The left thigh of a walking toy robot is a hollow shell that only follows the leg's inner links; this is its outer half. The datum is the knee axis on the leg's middle plane, where the inner half meets it. A pin with a 10.6 × 1.5 mm head and a 4 mm shank goes in from outside, is glued to the thigh and joins it to the boot's lug, which reaches from 7.5 to 9.6 mm outward. A 4 mm hip rod ends 2 mm outward of the plane. As the thigh swings 17° each way, the rod moves between 33.1 and 33.9 mm above the knee and must guide it. A 7 mm clip on this rod ends 1.1 mm inward of the plane. A second 4 mm rod, 12 mm behind the first and 6 mm lower, ends 3 mm outward, also with a 7 mm clip, and the shell must clear it. One 2.3 mm screw from outside enters a boss of the inner half, 15 mm up and 11 mm forward, which has a spigot 4.4 mm across and 1 mm long. The hanging arm passes 18 mm outward. The toy test pulls with 90 N; 100,000 are made yearly.

The shell carries little in walking, so it is moulded in ABS with 1.5 mm walls and opens straight off the middle plane.

A round ear forms the knee. It is hollowed to 13.8 mm from the plane; its lower rim and the boss round the pin start at 9.9 mm, which leaves 0.3 mm beside the boot's lug, and its face stands at 16.8 mm, inside the arm's path. A 10.7 mm recess, 1.5 mm deep, takes the pin's head flush.

The rod changes its distance from the knee by 0.8 mm, so a round hole would jam. Two ribs make a slot 4.3 mm wide and 7.5 mm long instead. Since the rod reaches only 2 mm into this half, the ribs stand 0.8 mm across the middle plane to get more hold on it.

The screw's post has a socket for the spigot, which lines up the halves, and a well that hides the head. Four ribs, 0.7 mm high, decorate the outside.

The model, in build123d:

```python
"""Left thigh outer.

The origin lies on the leg's middle plane, 65 mm below the knee axis; x points to the heel, -y outward and z up.
"""

import functools
import math
from bisect import bisect
from itertools import accumulate
from build123d import *

FRONT, REAR = -1, 1  # the two sides of a parting
WALL = 1.5
DRAFT = 0.8  # degrees, bosses and ribs
PIN_DRAFT = 0.6  # bores, pegs and deep pockets
SHELL_DRAFT = 1.5
SHUT_DRAFT = 3.5  # edges of notches, along which the halves of a mould shut on each other
FAR = 60  # a length that reaches out of any shell
PLAY = 0.1
RELIEF = 0.7  # raised armour plates
PILOT_D, CLEAR_D = 1.9, 2.5
BOSS_D, SPIGOT_D, SPIGOT_L = 4.6, 4.4, 1
WELL_D, WELL_BORE, SEAT = 7.1, 4.7, 2.6
ARC = True
KNEE_Z = 65
LEG_X = 32
LINK_L = 71.15
LINK_X = 27.7
LINK_T = 2.5
LINK_DEPTHS = (0, 6.4), (19, 6.4), (27, 5.2), (48, 5.2), (LINK_L, 3.4)  # below the hip, depth
ROD_D = 4
THIGH = ((63, -17, 11, 11.8, 11.8, 2.5, 0, 0.22), (71, -17.3, 12, 12, 12.6, 2.5, 0, 0.26), (78, -16.9, 14, 10.8, 14, 2.6, 0, 0.18), (83, -15.5, 16, 9, 13.4, 2.8, 0, 0.05),
         (89, -12.8, 18.6, 7.3, 11, 3.4), (95, -9.8, 20.3, 5.8, 10.8, 4), (101, -7.3, 18, 4.5, 10.7, 4), (104.5, -4.6, 12.8, 3.4, 10.4, 3.6), (106.2, -0.5, 7.5, 2.4, 9.6, 3))
THIGH_SKIRT = ((-30, 68), (0, 68), (0, 64), (5, 64), (7, 66.8), (30, 66.8), (30, 50), (-30, 50))
THIGH_WINDOW = ((-5.6, 98.6), (0, 104.2, ARC), (5.6, 98.6), (16.3, 99.2), (16.3, 91), (12, 85.8), (2.5, 84.6), (-3, 84.6), (-5.6, 87))
THIGH_SCREW = (-11, 80)
THIGH_RIBS, THIGH_RIB = (83, 86, 89, 92), (-5, 8, 1.5)  # heights; from, to, width
FLOAT_Z, FLOAT_PROUD = (94.5, 102), 0.8  # slot in which the hip rod slides
KEEPER = (-7, 7, 81.6, 82.8)  # a rib behind the main link keeps the thigh from moving outward
KNEE_EAR = ((0, 9.7), (10.5, 9.5), (16.8, 7))  # depth, radius
KNEE_EAR_FROM = 9.9
KNEE_PIN_D = 4
KNEE_HEAD_D = 10.6
KNEE_HEAD_T = 1.5


def slope(degrees):
    return math.tan(math.radians(degrees))


def polar(r, degrees, origin=(0, 0)):
    return origin[0] + r * math.cos(math.radians(degrees)), origin[1] + r * math.sin(math.radians(degrees))


def oblong(x0, x1, z0, z1):
    return (x0, z0), (x1, z0), (x1, z1), (x0, z1)


def grown(outline, by):
    """The outline with each side moved outward."""
    points = [Vector(*p[:2]) for p in outline]
    sense = math.copysign(1, sum(a.cross(b).Z for a, b in zip(points, points[1:] + points[:1])))
    out = []
    for k, p in enumerate(points):
        a, b = (p - points[k - 1]).normalized(), (points[(k + 1) % len(points)] - p).normalized()
        moved = p + Vector(a.Y + b.Y, -a.X - b.X) * (sense * by / (1 + a.dot(b)))
        out.append((moved.X, moved.Y, *outline[k][2:]))
    return out


def contour(outline, plane=Plane.XY):
    """A closed wire of lines and arcs."""
    points, edges = [plane.from_local_coords(p[:2]) for p in outline], []
    for k, corner in enumerate(outline):
        after = (k + 1) % len(outline)
        if len(corner) > 2:
            edges.append(Edge.make_three_point_arc(points[k - 1], points[k], points[after]))
        elif len(outline[after]) == 2:
            edges.append(Edge.make_line(points[k], points[after]))
    return Wire(edges)


def slab(outline, start, end, draft=0, plane=None):
    """A prism that leans in by draft from start to end: along Y on an outline in XZ, or along the normal of the plane given."""
    first, last = (plane.offset(v) if plane else Plane.XZ.offset(-v) for v in (start, end))
    if not draft:
        return Solid.extrude(Face(contour(outline, first)), last.origin - first.origin)
    return Solid.make_loft([contour(outline, first), contour(grown(outline, -abs(end - start) * slope(draft)), last)], ruled=True)


def post(at, start, end, d, draft=0, plane=None):
    """A round bar that leans in by draft, laid as slab lays its prism."""
    first, last = ((plane.offset(v) if plane else Plane.XZ.offset(-v)).from_local_coords(at) for v in (start, end))
    base, long = Plane(first, z_dir=last - first), abs(end - start)
    return Solid.make_cone(d / 2, d / 2 - long * slope(draft), long, base) if draft else Solid.make_cylinder(d / 2, long, base)


def flowing(rows, count):
    """Rows at even steps, on curves that pass through the given ones and never overshoot them."""
    steps = [math.hypot(b[0] - a[0], max(abs(v - u) for u, v in zip(a[1:5], b[1:5]))) for a, b in zip(rows, rows[1:])]
    rates = [[(v - u) / h for u, v in zip(a, b)] for a, b, h in zip(rows, rows[1:], steps)]
    slopes = [rates[0], *([2 * p * q / (p + q) if p * q > 0 else 0 for p, q in zip(a, b)] for a, b in zip(rates, rates[1:])), rates[-1]]
    run, out = [0, *accumulate(steps)], []
    for i in range(count):
        k = min(bisect(run, s := run[-1] * i / (count - 1)), len(steps)) - 1
        t, h = (s - run[k]) / steps[k], steps[k]
        out.append([(1 + 2 * t) * (1 - t) ** 2 * a + t * (1 - t) ** 2 * h * p + t * t * (3 - 2 * t) * b + t * t * (t - 1) * h * q
                    for a, b, p, q in zip(rows[k], rows[k + 1], slopes[k], slopes[k + 1])])
    return out


def inner_rows(rows, inset, open_ends):
    """The rows of the surface that lies inset inside these: a ball of that radius is rolled along each profile."""
    heights = [r[0] for r in rows]

    def row_at(z):
        k = min(max(bisect(heights, z), 1), len(rows) - 1)
        t = min(max((z - heights[k - 1]) / (heights[k] - heights[k - 1]), 0), 1)
        return [a + (b - a) * t for a, b in zip(rows[k - 1], rows[k])]

    low, high = heights[0] + (-1 if "bottom" in open_ends else inset), heights[-1] - (-1 if "top" in open_ends else inset)
    pick, out = (min if inset > 0 else max), []
    for z in (low + (h - heights[0]) * (high - low) / (heights[-1] - heights[0]) for h in heights):
        ball = [(row_at(z + dz), dr) for dr, dz in (polar(inset, a) for a in range(-90, 91, 6))]
        x0, x1, front, rear = (way * pick(way * r[i] - dr for r, dr in ball) for i, way in ((1, -1), (2, 1), (3, 1), (4, 1)))
        if x1 - x0 > 1.5 and min(front, rear) > 0.5:
            out.append([z, x0, x1, front, rear, *row_at(z)[5:]])
    return out


def section(row, side, past, lean, tilt):
    """One row as a wire. It leans in from the parting by lean and rises by tilt, which is the draft."""
    z, x0, x1, front, rear, full, keel, egg = row
    middle, half, edges = (x0 + x1) / 2, (x1 - x0) / 2, []
    for way in [side] if side else [FRONT, REAR]:
        deep = (front if way == FRONT else rear) + past

        def point(degrees):
            c, s = polar(1, degrees)
            c, s = (v / (abs(c) ** full + abs(s) ** full) ** (1 / full) for v in (c, s))
            y = deep * s * (1 - keel * (way == FRONT) * abs(c) ** 1.3) * (1 + egg * c) - past
            return Vector(middle + (half - min(lean * deep, half / 2) * s) * c, way * y, z + tilt * y)

        points = [point(k * 180 / 14) for k in range(15)]
        ways = [(point(0.1) - points[0]) * (1800 / 14), (points[-1] - point(179.9)) * (1800 / 14)]
        edges.append(Edge.make_spline(points, ways, parameters=list(range(15)), scale=False))
    return Wire([*edges, Edge.make_line(points[-1], points[0])] if side else edges)


@functools.cache
def skin(rows, side, inset=0, open_ends=""):
    """The smooth body through the rows, on one side of the parting or (side 0) on both. With inset it is smaller all round, and runs past the parting and past its open ends."""
    fine = flowing([(*r, 0, 0)[:8] for r in rows], 120)
    count = min(max(2 * len(rows), 8), 30)
    rows = flowing(inner_rows(fine, inset, open_ends) if inset else fine, count)
    wires = []
    for k, row in enumerate(rows):
        a, b = rows[max(k - 1, 0)], rows[min(k + 1, count - 1)]
        steep = min(math.hypot(1, max(abs(b[1] - a[1]), abs(b[2] - a[2])) / (b[0] - a[0])), 3)
        t = k / (count - 1)
        tilt = slope(DRAFT) * ((1 - t) * ("bottom" not in open_ends) - t * ("top" not in open_ends))
        wires.append(section(row, side, 0.5 * bool(inset and side), slope(SHELL_DRAFT) * steep * bool(side), tilt * bool(side)))
    return Solid.make_loft(wires)


def plates(outlines, rows, side, height=RELIEF, draft=1, open_ends=""):
    """Armour plates that stand proud of a body."""
    with BuildPart() as raised:
        add([slab(outline, 0, side * 32, draft) for outline in outlines])
        add(skin(rows, side, -height, open_ends), mode=Mode.INTERSECT)
    return raised.part


def tube(at, start, end, d, bore, draft=DRAFT):
    """A boss that thickens from start toward the wall at end."""
    return post(at, start, end, d, -draft).cut(post(at, start, end, bore, min(draft, PIN_DRAFT)))


def bosses(places, side, holder):
    """What a screw joint takes from the room of a half shell: cored bosses in the holder, solid posts in the other half."""
    if side == holder:
        return [tube(at, -side * 2, side * 32, BOSS_D, PILOT_D) for at in places]
    return [post(at, -side * 2, side * 32, WELL_D, -DRAFT) for at in places]


def spigots(places, holder):
    return [tube(at, 0, -holder * SPIGOT_L, SPIGOT_D, PILOT_D, 0) for at in places]


def wells(places, side):
    """The socket, clearance hole and well of each screw."""
    steps = ((-1, SPIGOT_L, BOSS_D, 0), (SPIGOT_L, SEAT, CLEAR_D, 0), (SEAT, 36, WELL_BORE, -DRAFT))
    return [post(at, side * a, side * b, d, draft) for at in places for a, b, d, draft in steps]


KNEE = 0, KNEE_Z


def knee_ear(side, inset=0):
    profile = [(r - inset, side * (deep - (inset + KNEE_HEAD_T * bool(inset)) * (deep == KNEE_EAR[-1][0]) - inset * (deep == 0))) for deep, r in KNEE_EAR]
    face = Face(contour([*profile, (0, profile[-1][1]), (0, profile[0][1])], Plane.XY.offset(KNEE_Z)))
    return Solid.revolve(face, 360, Axis((0, 0, KNEE_Z), (0, 1, 0)))


def thigh_relief(side):
    """Room under the ear for the boot's lug; the skirt's edge rises toward the parting."""
    return slab(THIGH_SKIRT, side * KNEE_EAR_FROM, -side, -SHUT_DRAFT)


def thigh_half(side):
    """The outer half (FRONT) or the inner half of the left thigh."""
    face = KNEE_EAR[-1][0]
    fork = [oblong(way * (ROD_D / 2 + 0.15), way * (ROD_D / 2 + 1.5), *FLOAT_Z) for way in (-1, 1)]
    fittings = [post(KNEE, side * KNEE_EAR_FROM, side * face, KNEE_PIN_D + 3, -DRAFT), *bosses([THIGH_SCREW], side, REAR)]
    if side == FRONT:
        fittings += [slab(rib, 1, -8, -PIN_DRAFT) for rib in fork]
    else:
        fittings.append(slab(oblong(*KEEPER), LEG_X - LINK_X - LINK_T + LINK_DEPTHS[0][1] + 0.3, 20, -DRAFT))
    with BuildPart() as room:
        add(skin(THIGH, side, WALL, "bottom"))
        add(knee_ear(side, WALL))
        add(fittings, mode=Mode.SUBTRACT)
    with BuildPart() as half:
        add(skin(THIGH, side, 0, "bottom"))
        add(slab(THIGH_SKIRT, -side, side * FAR), mode=Mode.SUBTRACT)
        if side == FRONT:
            add(plates([oblong(THIGH_RIB[0], THIGH_RIB[1], z, z + THIGH_RIB[2]) for z in THIGH_RIBS], THIGH, side, draft=0, open_ends="bottom"))
        add(knee_ear(side))
        add(room.part, mode=Mode.SUBTRACT)
        add(thigh_relief(side), mode=Mode.SUBTRACT)
        add([post(KNEE, side * face, 0, KNEE_PIN_D + PLAY / 4, -PIN_DRAFT), post(KNEE, side * (face - KNEE_HEAD_T), side * FAR, KNEE_HEAD_D + PLAY)], mode=Mode.SUBTRACT)
        if side == FRONT:
            add([slab(rib, 0, FLOAT_PROUD, 15) for rib in fork])
            add(wells([THIGH_SCREW], side), mode=Mode.SUBTRACT)
        else:
            add(slab(THIGH_WINDOW, 3, FAR), mode=Mode.SUBTRACT)
            add(spigots([THIGH_SCREW], REAR))
    return half.part


@functools.cache
def make_left_thigh_outer():
    return thigh_half(FRONT)


result = make_left_thigh_outer()
```
